Leads for a robot's wrist pass through the middle of a hollow drive shaft. The shaft spins at up to 3,300 rpm, while the leads only follow the forearm, 180° each way. A liner between them turns with the forearm.

Places are along the shaft's axis, from the elbow axis, forward positive:

- The shaft's bore is 28 mm.
- At the front, a hub on the forearm's side takes the liner between 164 and 190 mm, against a shoulder. It is bored to suit.
- At the rear, a plain plastic bush lies between −70.7 and −62.7 mm, also bored to suit. The liner may slide and turn in it.
- During assembly a 16 mm plug has to pass beside an 8 mm lead.
- The leads must not chafe, and the liner must never touch the shaft.

Make 300 a year.

A plug and a lead side by side need 16 + 8 = 24 mm, and the shaft leaves 28 mm. That is 2 mm a side for wall and running clearance together. Drawn stainless tube of 25.4 mm outside with a 0.5 mm wall has a bore of 24.4 mm and keeps 1.3 mm from the shaft. A plastic tube would need a thicker wall to be as stiff over this length, and there is no room for it.

It is sawn to 259.7 mm, and its ends are brushed so that no burr cuts a lead. The front 26 mm are bonded in the hub, and the shoulder there sets the position. The rear end stops 1 mm short of the bush's outer face, so 7 mm of it run in the plastic. Held at both ends, the thin tube can't swing against the shaft. Stainless steel needs no coating that the leads could rub off.

CAD program (CadQuery, mm):

```python
"""Cable sleeve."""

import cadquery as cq

J4_GRIP, J4_THICK, J4_OUTPUT_HIGH = 70, 8, 13
GLAND_LONG = 8
BULKHEAD = -27
BARREL_FRONT = 105
ELBOW_COVER_HIGH = 40
INLET_BOSS_HIGH = 12
J4_SEAT = BARREL_FRONT + J4_GRIP - J4_THICK
SPIGOT = 3
TUBE_ROOT = J4_SEAT + J4_OUTPUT_HIGH

BUSH_FROM = BULKHEAD - ELBOW_COVER_HIGH - INLET_BOSS_HIGH + GLAND_LONG + 0.3
SLEEVE_HUB_AT = TUBE_ROOT - SPIGOT - 1
SLEEVE_D, SLEEVE_WALL, SLEEVE_FROM, SLEEVE_TO = 25.4, 0.5, BUSH_FROM + 1, SLEEVE_HUB_AT + 14  # its bore passes an in-line plug beside the other leads


def make_cable_sleeve():
    return (
        cq.Workplane("XY")
        .workplane(offset=SLEEVE_FROM)
        .circle(SLEEVE_D / 2)
        .circle(SLEEVE_D / 2 - SLEEVE_WALL)
        .extrude(SLEEVE_TO - SLEEVE_FROM)
    )


result = make_cable_sleeve()
```
